An instructor sits beside a desk in the back of a moving simulator cabin, facing along it, so no knees go under it. The top should be between 720 and 780 mm above the floor. Two 15-inch displays lie on it side by side, 330 mm wide and 250 deep, each on four M4 in a 100 mm square with its cable in the middle. Their centres are 260 mm to each side of the desk's middle and 60 mm toward one long edge. A 22 mm emergency stop goes on the middle line, 150 mm toward the other.

The floor has four M8 threads in a rectangle of 1150 by 420 mm. Plates of 3 mm will close the two long open sides and support the top's edges there. People lean on it with 500 N; keep the sag under 3 mm. Space is 1300 by 600 mm. We need 40 a year.

At 40 a year there is no case for a mould, and the desk must be bolted to a moving floor. One strip of 5 mm aluminium 5052, laser-cut and folded four times, makes top, both ends and feet.

The top is 1100 mm wide, 520 deep and 760 high. Two 50 mm lips turn outward at the floor, where their 9 mm holes meet the threads and can be reached from above. They are folded first.

Alone, the top would span 1100 mm and sag far too much. With the closing plates under its long edges it spans 520 mm. Resting freely on all four sides, it then sags 0.0165 × 500 × 520² / 802,000 = 2.8 mm, and the welded edges reduce that.

Screw holes of 4.5 mm surround a 20 mm cable hole at each display, so cables stay inside the desk.

The emergency stop's hole is 22.5 mm, since such a button needs 22.3 to 22.7 mm. A hole of 22 mm, the same as the button's thread, would leave no play.

The part in CadQuery (millimetres):

```python
"""Desk."""

import cadquery as cq

PANEL_LIP = 50
STAND_T = 5
STAND_BEND = 7
VESA = 100
DESK = (520, 1100, 760)
CLEAR = {3: 3.4, 4: 4.5, 5: 5.5, 6: 6.6, 8: 9, 10: 11, 12: 13.5, 16: 17.5, 20: 22, 24: 26}


def corners_of(dx, dy):
    return [(i * dx / 2, j * dy / 2) for i in (-1, 1) for j in (-1, 1)]


def channel(size, t, bend):
    """An upturned channel with a lip on each side, across x."""
    depth, w, h = size
    x = w / 2
    outer = bend + t
    half = (
        cq.Workplane("XZ")
        .moveTo(0, h - t)
        .lineTo(x - outer, h - t)
        .tangentArcPoint((x - t, h - outer), relative=False)
        .lineTo(x - t, outer)
        .tangentArcPoint((x + bend, 0), relative=False)
        .lineTo(x + PANEL_LIP, 0)
        .lineTo(x + PANEL_LIP, t)
        .lineTo(x + bend, t)
        .tangentArcPoint((x, outer), relative=False)
        .lineTo(x, h - outer)
        .tangentArcPoint((x - outer, h), relative=False)
        .lineTo(0, h)
        .close()
        .extrude(depth / 2, both=True)
    )
    return half.mirror("YZ", union=True)


def lip_screws(size):
    return corners_of(size[1] + PANEL_LIP, size[0] - 2 * PANEL_LIP)


def mount_holes(x, y, pattern, d, cable=20):
    """Four screw holes round a cable hole."""
    return [(x + p[0], y + p[1], d) for p in corners_of(*pattern)] + [(x, y, cable)]


STOP_HOLE = 22.5  # clears the button's 22 mm thread
DESK_STOP = (150, 0)
DESK_DISPLAYS = [(-60, y) for y in (-260, 260)]
size = DESK
holes = [*(h for x, y in DESK_DISPLAYS for h in mount_holes(x, y, (VESA, VESA), CLEAR[4])), (*DESK_STOP, STOP_HOLE)]
holes = [(y, -x, d) for x, y, d in holes]
t = STAND_T
bend = STAND_BEND

part = channel(size, t, bend)
part = (
    part.copyWorkplane(cq.Workplane("XY", origin=(0, 0, t)))
    .pushPoints(lip_screws(size))
    .hole(CLEAR[8], t)
)
for d in sorted({h[2] for h in holes}):
    part = (
        part.copyWorkplane(cq.Workplane("XY", origin=(0, 0, size[2])))
        .pushPoints([(x, y) for x, y, size_d in holes if size_d == d])
        .hole(d, t)
    )

result = part
```
